This seal goes round the mouth of a centrifuge's chamber. It closes the gap between bowl and deck, so that spills can't reach the electrics, and it meets the lid. Heights are from the deck's top face, radii from the rotor's axis.

- Deck: 1.5 mm sheet with a Ø274 hole. The seal is fitted to it from below, before the deck is lowered over the bowl.
- Bowl: mouth Ø292 with a 4 mm rounded edge. Its flange lies 5 mm below the datum and is flat from radius 150 to 153.
- Lid: a steel underside that stops 5 mm above the datum. Over the seal it is flat, except that its left and right edges curve up from 142.4 mm either side of the axis, with a radius of 3.6 mm. Shutting it may take 30 N at most, and springs already use part of that.
- Chamber air, 9 L/s, has to leave under the lid, but only from 40 mm behind the axis rearwards.
- Near the mouth's edge, swung-out buckets come up to 8.5 mm below the datum and out to radius 142.

It is wiped with 70% ethanol. We need 3,000 a year.

One ring has to grip the deck, seal the bowl and touch the lid lightly. I mould it in EPDM, which withstands ethanol and stretches enough to come off its tool and go into the deck.

A 1.5 mm groove takes the deck's edge. The flange above it reaches out only 8 mm, so it can be folded up through the hole. The one below reaches 16 mm and spans the gap to the bowl's flange.

Two features seal the bowl. A skirt 2 mm thick and 8 mm long plugs into the mouth, 0.9 mm oversize in radius and with a slanted tip to lead it in. Outside it, a small bead is pressed 0.6 mm on the flange.

Towards the lid stands a thin slanting lip, under 1 mm thick. The lid bends it down by 1.6 mm, which takes far less force than squashing a solid bead. Its tip stands at radius 142, because the lid's left and right edges curve up from 142.4 mm. Above the flange's rim, 3 mm further out, it would meet the rounding and be bent by only about 0.5 mm, so a lid that sits 0.5 mm too high would let air out there. From 40 mm behind the axis the lip is cut down, and a 1.2 mm gap lets the air out. Inside the lip, a rib of the same height catches the lid if somebody leans on it.

CAD program (CadQuery, mm):

```python
"""Gasket. z = 0 is the bench under the centrifuge, 206 mm below the deck's top face; +Y points to the rear."""

import cadquery as cq

HALF = 160
DECK = 206
HOUSING_T = 1.5
BOWL_R = 146
BOWL_T = 1
RING_TOP = 200
FLANGE_R = 153
MOUTH_R, DECK_HOLE_R, GASKET_R, GASKET_H, RIB_R, RIB_H = 132.5, 137, 145, 3, 135, 0.8
LIP_R, LIP_H, LIP_END = 138, 3.6, 40  # the lid bends the lip down by 1.6; at the rear it is as low as the rib, and the air leaves over it
SKIRT_T, SKIRT_L, SKIRT_SQUEEZE, BEAD_SQUEEZE = 2, 8, 0.9, 0.6  # the skirt plugs into the bowl, and a bead presses on its flange


def outline(points, radii=None):
    """A closed polygon; radii: {corner's number: radius}."""
    shape = cq.Sketch().polygon([*points, points[0]])
    for k, r in (radii or {}).items():
        shape = shape.reset().vertices(cq.NearestToPointSelector((*points[k], 0))).fillet(r)
    return shape.reset()


def lip_section():
    """The tip stands under the flat of the lid, inside its rounded edges."""
    top = DECK + GASKET_H
    return outline([(LIP_R - 1.6, top - 1), (LIP_R - 0.2, top - 1), (LIP_R + 4.5, top + LIP_H - 0.6), (LIP_R + 4, top + LIP_H)])


top, under, low, skirt = DECK + GASKET_H, DECK - HOUSING_T, RING_TOP + BOWL_T + 0.3, BOWL_R + SKIRT_SQUEEZE
rib = [(RIB_R - 1, top), (RIB_R - 0.25, top + RIB_H), (RIB_R + 0.25, top + RIB_H), (RIB_R + 1, top)]
bead = [(FLANGE_R - 0.6, low), (FLANGE_R - 1.3, RING_TOP + BOWL_T - BEAD_SQUEEZE), (FLANGE_R - 1.8, RING_TOP + BOWL_T - BEAD_SQUEEZE), (FLANGE_R - 2.5, low)]
section = outline([(GASKET_R, top), (GASKET_R, DECK), (DECK_HOLE_R, DECK), (DECK_HOLE_R, under), (FLANGE_R, under), (FLANGE_R, low), *bead, (skirt + 0.2, low),
                   (skirt, low - SKIRT_L + 2), (skirt - 1.4, low - SKIRT_L), (skirt - SKIRT_T, low - SKIRT_L), (skirt - SKIRT_T - 0.2, low), (GASKET_R - 4, low),
                   (MOUTH_R, under - 1), (MOUTH_R, top), *rib], {0: 1.2, 16: 1.5, 17: 1.2})

lip = (
    cq.Workplane("XZ")
    .placeSketch(lip_section())
    .revolve(360, (0, 0, 0), (0, 1, 0))
    .cut(cq.Workplane("XY", origin=(0, LIP_END, top + RIB_H)).box(2 * HALF, HALF, LIP_H, centered=(True, False, False)))
)
gasket = (
    cq.Workplane("XZ")
    .placeSketch(section)
    .revolve(360, (0, 0, 0), (0, 1, 0))
    .union(lip)
)

result = gasket
```
